- Takes drive from a motor's pinion and passes it to a long hollow shaft inside a robot's forearm.
- Datum: the shaft's rear end; distances run forward.
- Shaft: 20.012 mm outside, 12 mm bore. A 6 × 4 key, 16 long, lies from 3 to 19.
- Pinion: module 2, 40 teeth, from −1 to 17, at 90 mm centres.
- A wall stands at −2. The hub of the next wheel begins at 18. Inside that hub, at 22, a 20 × 42 mm ball bearing sits behind a circlip that leaves 32 mm clear.
- This part must touch the bearing's inner ring and nothing else there.
- Torque on the shaft: 25 N m at peak, reversing, at up to 2,600 rpm, in grease.
- Quantity: 1,000 a year.

The space between wall and next wheel is 20 mm, so a 16 mm rim leaves 2 mm of air on each side. With 90 mm centres and a 40-tooth mate, the wheel has 50 teeth and 104 mm tips.

Reversing torque would soon work a loose key, so the torque goes through a press fit. The bore is ground to 19.98 mm, 0.032 under the shaft, and should hold more than three times the 25 N m peak. The keyway, 6 wide and 1.8 deep, only sets the angle.

A hub 6 mm long reaches forward through the circlip to the bearing. It is 28 mm across, with its edge broken to 27 at the face, so it passes the 32 mm opening and bears on the inner ring alone.

The material is 16MnCr5, hobbed and case-hardened, then ground in the bore and on the flanks. Teeth are thinned by 0.06 mm for running play.

The model, in FreeCAD:

```python
"""J6 wheel."""

import math
import FreeCAD as App
import Part
from FreeCAD import Vector

LEAD_IN = 0.5
PRESS = 0.02  # a hub's bore is ground this much under size

# the press fit holds three times the peak torque or more, and the key only clocks it
MODULE, TEETH, WIDTH = 2, 50, 16
SEAT = 20
KEY_WIDTH, KEY_DEPTH = 6, 1.8
HUB_D, HUB_LENGTH = 28, 6  # behind the rim
LENGTH = WIDTH + HUB_LENGTH

BACKLASH = 0.06
PRESSURE_ANGLE = math.radians(20)


def polar(radius, angle):
    return Vector(radius * math.cos(angle), radius * math.sin(angle), 0)


def toothed(module, teeth, backlash=BACKLASH, addendum=1):
    """An involute gear's outline, with the root that a hob leaves. A tooth lies on +x."""
    pitch = module * teeth / 2
    base, nose = pitch * math.cos(PRESSURE_ANGLE), 0.38 * module
    involute = lambda r: math.tan(math.acos(base / r)) - math.acos(base / r)
    half = math.pi * module / 4 - backlash / 2
    sunk = 1.25 * module - nose
    aside = half + sunk * math.tan(PRESSURE_ANGLE) + nose / math.cos(PRESSURE_ANGLE)
    flank = []
    for slope in (math.pi / 2, math.pi / 4, PRESSURE_ANGLE):
        roll = sunk / math.tan(slope)
        u, v = pitch - sunk - nose * math.sin(slope), -roll - nose * math.cos(slope)
        flank.append((math.hypot(u, v), math.atan2(v, u) + (aside + roll) / pitch))
    flank += [(r, half / pitch + involute(pitch) - involute(r)) for r in (pitch, pitch + addendum * module)]
    tooth = [(r, -a) for r, a in flank] + flank[::-1]
    p = [polar(r, a + 2 * math.pi * k / teeth) for k in range(teeth + 1) for r, a in tooth]
    edges = []
    for n in range(0, len(tooth) * teeth, len(tooth)):
        edges += [
            Part.Arc(*p[n:n + 3]).toShape(),
            Part.Arc(*p[n + 2:n + 5]).toShape(),
            Part.makeLine(p[n + 4], p[n + 5]),
            Part.Arc(*p[n + 5:n + 8]).toShape(),
            Part.Arc(*p[n + 7:n + 10]).toShape(),
            Part.makeLine(p[n + 9], p[n + 10]),
        ]
    return Part.Wire(edges)


rim = Part.Face(toothed(MODULE, TEETH)).extrude(Vector(0, 0, WIDTH))
hub = Part.makeCylinder(HUB_D / 2, HUB_LENGTH, Vector(0, 0, WIDTH))
bore = Part.makeCylinder((SEAT - PRESS) / 2, LENGTH)
wheel = rim.fuse(hub).removeSplitter().cut(bore)

# lead-ins at both ends of the bore and on the hub's far edge
rims = [e for e in wheel.Edges if len(e.Vertexes) == 1 and abs(e.CenterOfMass.z - WIDTH) > 0.1]
wheel = wheel.makeChamfer(LEAD_IN, rims)

keyway = Part.makeBox(SEAT / 2 + KEY_DEPTH, KEY_WIDTH, LENGTH, Vector(0, -KEY_WIDTH / 2, 0))
result = wheel.cut(keyway)
Part.show(result)
```
